This is one long wall of a shallow box that serves as a billiard table and carries a football tier. Datum: middle of its lower edge, x along the wall, to the right as seen from inside the box, heights upwards.
- End walls, 12 mm thick, meet its inner face; their inner faces are at x = ±508. With 1 mm edge bands on its ends, it must measure 1,040 mm.
- The tier rests at height 100 and covers the top 23 mm of the outer face closely.
- A bed, 10 mm thick with its cloth, has its underside at 65 and needs support along the wall.
- M8 pivot bolts at x = ±245 and M8 knob studs at x = 199 and -291, all at height 32, hold legs against the inside.
- Three 8 mm pins pass at (0, 89), (333, 21) and (-165, 18) and mustn't shake out. Their chains end at x = 25, 391 and -110, height 32.
- A player leans on the tier with 500 N.
- 20,000 a year, for dry rooms; the outer face shows.

Foil-faced MDF, 12 mm thick, gives a finished outer face straight from the router. The board is 1,038 x 100 mm, which leaves room for the edge bands.

The bed lies in a groove 10.6 mm high and 5 mm deep, so 7 mm of board remains behind it. Bolts and studs pass through 8.5 mm holes. So do the pins, but from the inside each pin hole opens to 12 mm for 5.5 mm of depth. A rubber ring is glued in there, grips the pin and doesn't show outside.

Each corner has a 4 mm screw hole at height 21 and two blind 6.1 mm dowel holes at 48 and 88, one below the groove and one above. The dowels keep the corner square, and only the screw shows outside. The chains' screws have 2.1 mm pilots, 9 mm deep, that don't break through.

The groove and most holes are routed with the inner face up. The pilots in the outer face need a second set-up in a jig.

CAD program (FreeCAD, mm):

```python
"""Far base side, lying on its outer face: heights run along y, and the inner face is at z = 12."""

import FreeCAD as App
import Part
from FreeCAD import Vector

LENGTH = 1066
HEIGHT = 784
BOARD, BAND = 12, 1  # wall boards and the lipping on their edges
TIER_H = 126
TIER_Z = HEIGHT - TIER_H
IN_L = LENGTH - 2 * BOARD
FIELD_UP, FIELD_T = 44, 6
GROOVE_DEPTH, GROOVE_PLAY, TONGUE = 5, 0.6, 4.5  # the bed's edge lies in a groove
BRACE_T = 15
FINE_HOLE = 4
SMALL_PILOT, BLIND = 2.1, 9  # for 2.9 screws; depth of pilot holes in a wall's outer face
BASE_L = IN_L - 2
BASE_H = 100
BASE_Z = TIER_Z + FIELD_UP - FIELD_T - BRACE_T - BASE_H
BED_L = BASE_L - 2 * BOARD
BASE_SCREW_X, BASE_SCREW_UP = (BASE_L - BOARD - BAND) / 2, 21
PEG_UPS = (48, 88)
PEG_HOLE = 6.1
PEG_IN_SIDE = 8
BED_UP, BED_T, CLOTH_T = 65, 9, 1
PIVOT_X, PIVOT_UP, PIVOT_HOLE, KNOB_OFF = 245, 32, 8.5, 46
PIVOT_Z = BASE_Z + PIVOT_UP
PIN_HOLE = 8.5
GRIP_HOLE = 12
GRIP_T = 5
TIER_PIN_UP = 12
LOCK_PIN = (88, -11)  # from the pivot at x = 245
STOW_PIN = (80, -14)
# x, height above the floor, anchor: x of its chain's screw, level with the pivots
NEAR_PINS = [(0, TIER_Z + TIER_PIN_UP, 25), (PIVOT_X + LOCK_PIN[0], PIVOT_Z + LOCK_PIN[1], 391)]
FAR_PINS = [*NEAR_PINS, (STOW_PIN[0] - PIVOT_X, PIVOT_Z + STOW_PIN[1], -110)]

pins = FAR_PINS
groove_w = BED_T + CLOTH_T + GROOVE_PLAY


def through(x, y, diameter):
    return Part.makeCylinder(diameter / 2, BOARD, Vector(x, y, 0))


def from_inside(x, y, diameter, depth):
    return Part.makeCylinder(diameter / 2, depth, Vector(x, y, BOARD - depth))


pilots = [
    Part.makeCylinder(SMALL_PILOT / 2, BLIND, Vector(anchor, PIVOT_UP, 0)) for _, _, anchor in pins
]

# the bed lies on the groove's lower flank
x, r = BED_L / 2 + TONGUE, groove_w / 2
low, mid, high = BED_UP, BED_UP + r, BED_UP + groove_w
z = BOARD - GROOVE_DEPTH
outline = Part.Wire([
    Part.LineSegment(Vector(-x, low, z), Vector(x, low, z)).toShape(),
    Part.Arc(Vector(x, low, z), Vector(x + r, mid, z), Vector(x, high, z)).toShape(),
    Part.LineSegment(Vector(x, high, z), Vector(-x, high, z)).toShape(),
    Part.Arc(Vector(-x, high, z), Vector(-x - r, mid, z), Vector(-x, low, z)).toShape(),
])
groove = Part.Face(outline).extrude(Vector(0, 0, GROOVE_DEPTH))

holes = [through(s * PIVOT_X - off, PIVOT_UP, PIVOT_HOLE) for s in (-1, 1) for off in (0, KNOB_OFF)]
for pin_x, pin_z, _ in pins:
    holes.append(through(pin_x, pin_z - BASE_Z, PIN_HOLE))
    holes.append(from_inside(pin_x, pin_z - BASE_Z, GRIP_HOLE, GRIP_T + 0.5))
for s in (-1, 1):
    holes.append(through(s * BASE_SCREW_X, BASE_SCREW_UP, FINE_HOLE))
    for up in PEG_UPS:
        holes.append(from_inside(s * BASE_SCREW_X, up, PEG_HOLE, PEG_IN_SIDE + 0.5))

wall = Part.makeBox(BASE_L - 2 * BAND, BASE_H, BOARD, Vector(BAND - BASE_L / 2, 0, 0))
for tool in [groove, *holes, *pilots]:
    wall = wall.cut(tool)

result = wall.removeSplitter()
Part.show(result)
```
